Technicians free a network plug by pulling this grip straight back with up to 90 N. It is fixed to two steel tails of the latch, each 0.5 mm thick and 3.5 mm high, standing on edge 8.35 mm either side of the middle. From the grip's front end the tails run 9.2 mm back, with 1 mm holes 2.2, 4.7 and 7.2 mm along. The cable, 7.6 mm across, runs back centrally with its axis 4.55 mm below the tails' centreline, and its 12 mm collar ends 0.2 mm behind the grip's front. Neighbouring plugs stand at 19 mm pitch, and the room ends 5 mm above the tails' centreline and 40 mm behind the front; 200,000 grips are needed a year.

Nylon, PA6, is moulded straight onto the tails, so nothing has to be fastened later. It flows through the three holes in each tail. Six keys in double shear carry the pull: 90 / (12 x 0.785) = 9.6 MPa.

The outside is 18.6 mm wide, which leaves 0.4 mm to the next plug. The arms are 2.2 mm wide, with about 0.65 mm of nylon outside the steel and at least 1 mm inside. The opening between them is 14.2 mm, so it clears the 12 mm collar.

Behind the tails the underside rises to pass over the cable, and a 12 mm long band closes the loop as the grip. It is 1.6 mm thick over most of its length. It clears a straight cable by only 1.7 mm, so a finger pushes the cable down to get under it. The upper edges are rounded 0.4 mm, and the sides are drafted for the mould.

The part in CadQuery (millimetres):

```python
"""Pull tab."""

import cadquery as cq

WIDTH = 18.35
STRIP = 0.5
NICK = 0.2
TAIL_Z, TAIL_Y, TAIL_END = (7.3, 10.8), -35.9, -47  # the tails step in to lie inside the tab's arms
KEY_YS, KEY_D = (-40, -42.5, -45), 1
TAB_W, TAB_ARM, TAB_T, TAB_Y, TAB_TOP, TAB_EDGE = 18.6, 2.2, 1.6, (-69, -37.8), (13, 11.4), 0.4  # clears its neighbours at the QSFP-DD port pitch of 19
TAIL_X = TAB_W / 2 - 0.7 - STRIP / 2
TAB_ROOT_Z, TAB_ROOT_END, GRIP_Y, TAB_R, LOOP_R = 6.7, -50.5, -57, 5, 2.5
TAB_AT = (0, TAB_Y[1], sum(TAIL_Z) / 2)  # the tab's own origin, between its roots
MARK_D, MARK_X, MARK_Y = 3, 4.5, -64


def block(width, y0, y1, z0, z1, r, draft):
    """A drafted block that has its full size at z0."""
    plane = cq.Plane(origin=(0, (y0 + y1) / 2, z0), xDir=(1, 0, 0), normal=(0, 0, z1 - z0))
    outline = cq.Sketch().rect(width, y1 - y0).vertices().fillet(r)
    return cq.Workplane(plane).placeSketch(outline).extrude(abs(z1 - z0), taper=draft)


def across(*outline):
    """A side view (y, z), right across the plug."""
    return cq.Workplane("YZ").polyline(outline).close().extrude(WIDTH, both=True)


def tail():
    """The end of the slider's arm that lies in the tab, with its key holes."""
    side = cq.Workplane("YZ", origin=(TAIL_X - STRIP / 2, 0, 0))
    middle_z = sum(TAIL_Z) / 2
    keys = side.pushPoints([(y, middle_z) for y in KEY_YS]).circle(KEY_D / 2).extrude(STRIP)
    return (
        side.center((TAIL_END + TAIL_Y) / 2, middle_z)
        .rect(TAIL_Y - TAIL_END, TAIL_Z[1] - TAIL_Z[0])
        .extrude(STRIP)
        .edges("|X and <Y")
        .fillet(NICK)
        .cut(keys)
    )


def tab_top(y):
    return TAB_TOP[0] + (TAB_TOP[1] - TAB_TOP[0]) * (y - TAB_Y[0]) / (TAB_Y[1] - TAB_Y[0])


def tab_form():
    """The pull tab without the room of the slider's tails."""
    back, front = TAB_Y
    form = (
        block(TAB_W, back, front + 2 * TAB_R, TAB_TOP[0], TAB_ROOT_Z, r=TAB_R, draft=0.6)
        .cut(block(TAB_W - 2 * TAB_ARM, GRIP_Y, front + 2 * TAB_R, TAB_ROOT_Z, TAB_TOP[0], r=LOOP_R, draft=1))
        .intersect(across(
            (front, tab_top(front)), (back - 1, tab_top(back - 1)), (back - 1, tab_top(back - 1) - TAB_T),
            (GRIP_Y - 3, tab_top(GRIP_Y - 3) - TAB_T), (TAB_ROOT_END - 0.3, TAB_ROOT_Z + 1.5),
            (TAB_ROOT_END, TAB_ROOT_Z), (front - 0.06, TAB_ROOT_Z)))
        .faces(">Z")
        .edges()
        .filter(lambda e: e.Center().y < front - 1)
        .fillet(TAB_EDGE)
    )
    # ejector marks under the grip
    marks = (
        cq.Workplane("XY", origin=(0, MARK_Y, tab_top(MARK_Y) - TAB_T))
        .pushPoints([(-MARK_X, 0), (MARK_X, 0)])
        .circle(MARK_D / 2)
        .extrude(0.15, both=True)
    )
    return form.cut(marks)


tails = tail().mirror("YZ", union=True)

result = tab_form().cut(tails).translate(tuple(-c for c in TAB_AT))
```
